The glass lid of a spin coater has a stainless dispensing port, capped by a nylon knob. The knob needs a durable thread, because users unscrew it whenever they add liquid and also lift the lid by it, about 3.5 N.

Measure from the port's upper end, z=0, in millimetres. The port has a nose 10.6 across down to z=-4, and an M12 x 1 thread below that. A lock nut on this thread has its top at z=-9.5. When tight, the knob must stop on the port's end, touching neither nut nor glass.

Inside the knob there is room for 24 diameter, up to z=5. Solvent vapour rises through the port. Plan for 150 a year.

A thread in the nylon itself would wear with daily use, so the knob gets a metal one. Brass C360 turns and taps easily, does not seize on the stainless port and withstands the solvents.

It is a blind cap. Its closed end lands on the port, which fixes the knob's height and covers the hole. It also keeps the epoxy that holds it in the knob out of the thread.

The bore is 9 mm deep, so the mouth stops 0.5 mm above the lock nut. The M12 x 1 thread runs 7.5 mm in. Beyond it the bore stays at 11 mm, where the port's 10.6 mm nose passes freely and never meets the tap's unfinished turns.

An outside diameter of 15 mm leaves 1.5 mm of brass round the thread. With a 2 mm end the piece is 11 mm long, well within the room. The upper end is tapered to enter the knob.

Epoxy alone holds poorly on smooth brass: daily unscrewing could work the cap loose, and the lid would then drop from the knob. So the straight side has a diamond knurl of 0.8 mm pitch, 15 mm over the crests. Its grooves, about 0.4 mm deep, still leave 1.1 mm of brass round the thread.

CAD program (OpenSCAD, mm):

```openscad
// Knob insert, mouth down. Here z=0 is its mouth, which lies 9 mm below the port's upper end when the knob is tight.

$fn = 96;

EDGE_BREAK = 0.3;
SEAL_LEAD_L = 1;  // length of the upper end's taper, which helps it into the knob; the next line is its depth
SEAL_LEAD = 0.3;
PITCH = 1;  // of the thread
DISPENSE_THREAD = 12;
INSERT_D = 15;
INSERT_L = 11;
INSERT_DEPTH = 9;
INSERT_TAPPED = 7.5;
KNURL_PITCH = 0.8;  // from groove to groove; they lie at 30 degrees to the axis, both ways
KNURL_DEPTH = 0.4;
eps = 0.01;

outside = INSERT_D / 2;
straight = INSERT_L - SEAL_LEAD_L - EDGE_BREAK;
around = 2 * round(PI * INSERT_D * cos(30) / KNURL_PITCH);  // crests and grooves on one turn
rows = round(straight / KNURL_PITCH);  // at 30 degrees, the rows of crests lie one pitch apart

// What drill and tap take out, from the face upward, with the mouth chamfered.
module blind_thread(size, depth, drilled) {
    translate([0, 0, -eps]) {
        cylinder(h = depth + eps, d = size);
        cylinder(h = drilled + eps, d = size - PITCH);
        cylinder(h = EDGE_BREAK + eps, r1 = size / 2 + EDGE_BREAK + eps, r2 = size / 2);
    }
}

// The piece before it is drilled. Crests and grooves take turns round each ring of points, and from ring to ring, which makes the diamonds.
module knurled_blank() {
    // Each ring is [height, radius over the crests, shift]; the first and last are the tapered ends.
    rings = concat(
        [[0, outside - EDGE_BREAK, 0]],
        [for (k = [0:rows]) [EDGE_BREAK + k * straight / rows, outside, k % 2]],
        [[INSERT_L, outside - SEAL_LEAD, rows % 2]]
    );
    points = [for (ring = rings, i = [0:around - 1])
        let (r = (i + ring[2]) % 2 == 0 ? ring[1] : outside - KNURL_DEPTH, angle = 360 * i / around)
        [r * cos(angle), r * sin(angle), ring[0]]];
    ends = [[for (i = [0:around - 1]) i], [for (i = [around - 1:-1:0]) (len(rings) - 1) * around + i]];
    // Each patch between two rings is split along the groove.
    sides = [for (k = [0:len(rings) - 2], i = [0:around - 1])
        let (a = k * around + i, b = k * around + (i + 1) % around, c = b + around, d = a + around)
        for (face = (i + rings[k][2]) % 2 == 0 ? [[a, d, b], [d, c, b]] : [[a, d, c], [a, c, b]]) face];
    polyhedron(points, concat(ends, sides));
}

difference() {
    knurled_blank();
    blind_thread(DISPENSE_THREAD, INSERT_TAPPED, INSERT_DEPTH);
}
```
